When a gripper's jaw is closed, this target must trip a flush M8 inductive switch of 1.5 mm range, and release it as the jaw moves 6 mm outward. It rides in a pocket under the jaw, 8.4 wide, 7.1 high and open outward, with 1.25 corners; from the middle of the pocket's inner end wall, at the jaw's underside, the switch's axis is 10.7 outward and its face 1.5 down, at the bottom of a fixed groove 6 wide. Apart from the tripping part, this piece must stay 4.5 above that face. The end wall has an M2 thread 2.2 to the right, seen from the open end, and 5 up, the trip point must be adjustable by 1.5 either way from the open end, and 4,000 are needed a year.

The switch should see one small nose and nothing else. The body is therefore a block 4 mm high, carried 4.5 mm above the switch's face, and a nose of 2 x 5.4 mm reaches down to 0.5 mm from it. An inductive switch has its full range only with steel, and free-cutting steel mills and taps easily.

The cam is 11.5 mm long with the nose at its outer end. With the cam set 2 mm from the pocket's wall, the nose's middle stands 1.8 mm outboard of the switch's axis, so opening carries it straight away instead of across the switch.

Two M2 screws set it from the open end. A set screw in the cam pushes against the wall, and a cap screw draws the cam back and locks it. Beyond 6 mm one side is cut away to make a bay for the cap screw's head. The set screw's hole is widened over the outer 5.5 mm, so only the inner part is threaded. At 8.3 mm wide, the body slides in the pocket with 0.1 mm of play.

The part in CadQuery (millimetres):

```python
"""Closed cam. It carries its nose beyond the switch's axis, so that opening leads the nose away.
The origin is the middle of the body's inner end face, 5 above the jaw's underside and, as set, 2 from the pocket's end wall; x points outward, z up."""

from math import radians, tan
import cadquery as cq

DRILL_POINT = 118
SENSOR_GAP, FREE_ZONE = 0.5, 4.5  # from the switch's face to the nose, and three ranges to all other metal (IEC 60947-5-2)
CAM_POCKET_WIDTH = 8.4
CAM_PLAY = 0.1
CAM_LENGTH, CLOSED_CAM_LENGTH, CAM_WIDTH, CAM_HEIGHT, CAM_CORNER = 6, 11.5, CAM_POCKET_WIDTH - CAM_PLAY, 4, 0.8
NOSE_LENGTH, NOSE_WIDTH, NOSE_HEIGHT = 2, 5.4, FREE_ZONE - SENSOR_GAP
CLOSED_NOSE_X = CLOSED_CAM_LENGTH - NOSE_LENGTH
HEAD_BAY_Y, HEAD_BAY_DEPTH = -0.5, 4.2  # for the head of the cap screw that locks the cam
CAM_SCREW_Y, LOCK_HOLE = 2.2, 2.2
ADJUST_SCREW_D = 2  # ISO 4026


def point_length(d):
    return d / 2 / tan(radians(DRILL_POINT / 2))


def drilled_hole(d, depth):
    """A hole inward from x = 0, with a drill point."""
    return (
        cq.Workplane("XY")
        .polyline([(0, 0), (0, d / 2), (-depth, d / 2), (-depth - point_length(d), 0)])
        .close()
        .revolve(360, (0, 0), (1, 0))
    )


def switch_cam(length, nose_x):
    """A block high in the jaw's pocket; only its nose reaches down into the inductive switch's range."""
    nose = (
        cq.Workplane("XY")
        .box(NOSE_LENGTH, NOSE_WIDTH, NOSE_HEIGHT, centered=(False, True, False))
        .translate((nose_x, 0, -CAM_HEIGHT / 2 - NOSE_HEIGHT))
    )
    cam = (
        cq.Workplane("XY")
        .box(length, CAM_WIDTH, CAM_HEIGHT, centered=(False, True, True))
        .edges("|Z and <X")
        .fillet(CAM_CORNER)
        .union(nose)
    )
    for y, d in ((CAM_SCREW_Y, LOCK_HOLE), (-CAM_SCREW_Y, ADJUST_SCREW_D)):
        cam = cam.cut(cq.Workplane("YZ").center(y, 0).circle(d / 2).extrude(length))
    return cam


head_bay = (
    cq.Workplane("XY")
    .box(CLOSED_CAM_LENGTH, CAM_WIDTH, HEAD_BAY_DEPTH, centered=False)
    .edges("|Z")
    .fillet(CAM_CORNER)
    .translate((CAM_LENGTH, HEAD_BAY_Y, CAM_HEIGHT / 2 - HEAD_BAY_DEPTH))
)
clearance_hole = drilled_hole(LOCK_HOLE, CLOSED_CAM_LENGTH - CAM_LENGTH).translate(
    (CLOSED_CAM_LENGTH, -CAM_SCREW_Y, 0)
)

result = switch_cam(CLOSED_CAM_LENGTH, CLOSED_NOSE_X).cut(head_bay).cut(clearance_hole)
```
